- **Job:** tie two frame rails together across a corner of a triangular machine base, and stiffen the deck just inboard of a leg pedestal.
- **Datum:** the base's centre; distances run outward along the corner's centreline.
- **Rails:** their vertical inner faces close in toward the corner, each 30° from the centreline. At 550 mm out they are 332.5 mm apart.
- **Height:** 40 mm, from the deck's underside to the rails' lower faces.
- **Keep free:** everything from 575 mm to 630 mm out, where fingers reach floor bolts.
- **Pedestal:** it begins 636 mm out.
- **Load:** up to 7.8 kN at mid-span, up or down.
- **Rails and deck:** mild steel.
- **Quantity:** 90 a year.

A square tube 40 mm high fills the space under the deck exactly, so its top can be welded to the plate and its ends to the rails. S235 suits the weldment.

As a simple beam of 332.5 mm, the rib sees 7.8 kN × 332.5 / 4 = 648 N m. A 40 × 40 × 3 mm tube has a section modulus of about 4,850 mm³, which gives 134 MPa against a yield of 235 MPa. The deck welded on top helps further.

Its axis lies 550 mm out, so its outer face is at 570 mm and the finger space stays free. Both ends are sawn at 30° to meet the converging rails flat, with the longer side toward the base's centre. There are no holes or other cuts.

CAD program (OpenSCAD, mm):

```openscad
// Rib. Runs across a corner. The origin is the middle of its axis, 550 mm out from the base's centre; x runs along the rib, +y toward that centre, z up

$fn = 96;

BASE_LONG = 1280;
BASE_SHORT = 155;
TUBE = 40;
TUBE_WALL = 3;
TUBE_R = 4;
RIB_AT = 550;
BASE_SIDE = (BASE_LONG + 2 * BASE_SHORT) / sqrt(12);  // centre to a long side
RIB_L = 2 * (BASE_SIDE - TUBE - RIB_AT / 2) / cos(30);

module rounded_square(size, r) {
    offset(r = r) square(size - 2 * r, center = true);
}

module tube(length) {
    rotate([90, 0, 90])
        linear_extrude(length, center = true)
            difference() {
                rounded_square(TUBE, TUBE_R);
                rounded_square(TUBE - 2 * TUBE_WALL, TUBE_R - TUBE_WALL);
            }
}

// Plan view between the two mitred ends, wider than the tube
module mitres(length) {
    slant = TUBE * tan(30);
    linear_extrude(2 * TUBE, center = true)
        polygon([
            [-length / 2 + slant, -TUBE],
            [length / 2 - slant, -TUBE],
            [length / 2 + slant, TUBE],
            [-length / 2 - slant, TUBE]
        ]);
}

intersection() {
    tube(RIB_L + 2 * TUBE);
    mitres(RIB_L);
}
```
